On a network card that lies flat at the rear of a server, a 9 W chip, 25 mm square and 2.4 mm high, needs cooling through a 17 mm square pad that is 0.8 mm thick when squeezed. From the chip's centre, with y toward the rear, the card has holes for M2.5 screws from below at (-14, 17) and (14, -17), and captive screws with 7.4 mm heads at (-14, 38), (-28, -44) and (38, -26) that must stay reachable. The card spans x = -43 to 21 and y = -50 to 43, widening to x = 44 ahead of y = -18; the ceiling is 13.5 mm above it, the air swirls round neighbouring parts, and 30,000 sinks are needed a year.

The free area is an L with screw heads round it, and the air has no steady direction. An extrusion suits neither, so I die-cast the sink in A380 aluminium with pin fins, which accept air from any side.

The 3 mm plate follows the card's step and has a notch 16 mm wide round the rear captive screw. All three heads stay more than 3 mm clear. Square pins of 2.6 mm stand 6.5 mm high on a 5 mm grid, tapered by 3° to leave the die.

Two bosses reach down 3.2 mm, the height of chip and squeezed pad, so they set the squeeze. The screws lie diagonally with the chip midway between them, which centres the pressure. Two feet of the same height at the rear keep the long plate from tipping. Only the bosses are drilled and tapped. Across a pad of 5 W/mK, 9 W costs about 5 K.

The part in FreeCAD (millimetres):

```python
"""Fabric sink. The chip's centre lies at (14, -14); z = 0 is the plate's underside, 3.2 above the card."""

from math import hypot, radians, sin, tan
import FreeCAD as App
import Part
from FreeCAD import Vector

CHIP_H = 2.4
PAD_T = 0.8
FABRIC_SINK_X = 34
FABRIC_SINK_SCREWS = [(0, 3), (28, -31)]
PIN_PITCH = 5

x, t, under = FABRIC_SINK_X, 3, CHIP_H + PAD_T
outline = [(-8, -54), (x + 11, -54), (x + 11, -33), (x, -33), (x, 25), (8, 25), (8, 16), (-8, 16), (-8, 25), (-25, 25), (-25, -5), (-11, -5), (-11, -51)]
grid = [(-23 + PIN_PITCH * i, -52 + PIN_PITCH * j) for i in range(14) for j in range(16)]


def profile(z, inset, radius=1):
    """The outline with rounded corners at height z, drawn in by inset."""
    points = [Vector(px, py, z) for px, py in outline]
    arcs = []
    for i, p in enumerate(points):
        u = (points[i - 1] - p).normalize()
        v = (points[(i + 1) % len(points)] - p).normalize()
        w = (u + v).normalize()
        half = u.getAngle(v) / 2
        centre = p + w * (radius / sin(half))
        convex = u.cross(v).z < 0
        scale = (radius - inset if convex else radius + inset) / radius
        corner = (p + u * (radius / tan(half)), centre - w * radius, p + v * (radius / tan(half)))
        arcs.append([centre + (q - centre) * scale for q in corner])
    edges = []
    for i, arc in enumerate(arcs):
        edges.append(Part.LineSegment(arcs[i - 1][2], arc[0]).toShape())
        edges.append(Part.Arc(*arc).toShape())
    return Part.Wire(edges)


def square_pin(height, angle):
    """A 2.6 square pin with 3 degrees of draft, turned about X to point up (90) or down (-90)."""
    a = 2.6 / 2
    b = a - height * tan(radians(3))
    pin = Part.makeWedge(-a, 0, -a, -b, -b, a, height, a, b, b)
    return pin.rotated(Vector(0, 0, 0), Vector(1, 0, 0), angle)


plate = Part.makeLoft([profile(0, 0), profile(t, t * tan(radians(2)))], True, True)

pins = [(x, y) for x, y in grid if all(plate.isInside(Vector(x + dx, y + dy, t / 2), 1e-6, True) for dx in (-1.4, 1.4) for dy in (-1.4, 1.4))
        and all(hypot(x - u, y - v) > 5.4 for u, v in FABRIC_SINK_SCREWS)]
pin = square_pin(6.5, 90)
pin_field = [pin.translated(Vector(px, py, t)) for px, py in pins]

foot = square_pin(under, -90)
feet = [
    Part.makeCone(5 / 2, 5 / 2 - under * tan(radians(3)), under, Vector(px, py, 0), Vector(0, 0, -1))
    for px, py in FABRIC_SINK_SCREWS
]
feet += [foot.translated(Vector(px, py, 0)) for px, py in [(-23, 22.8), (x - 2, 22.8)]]

holes = [Part.makeCylinder(2.5 / 2, 10, Vector(px, py, -under)) for px, py in FABRIC_SINK_SCREWS]

result = plate.multiFuse(pin_field + feet).cut(holes)
Part.show(result)
```
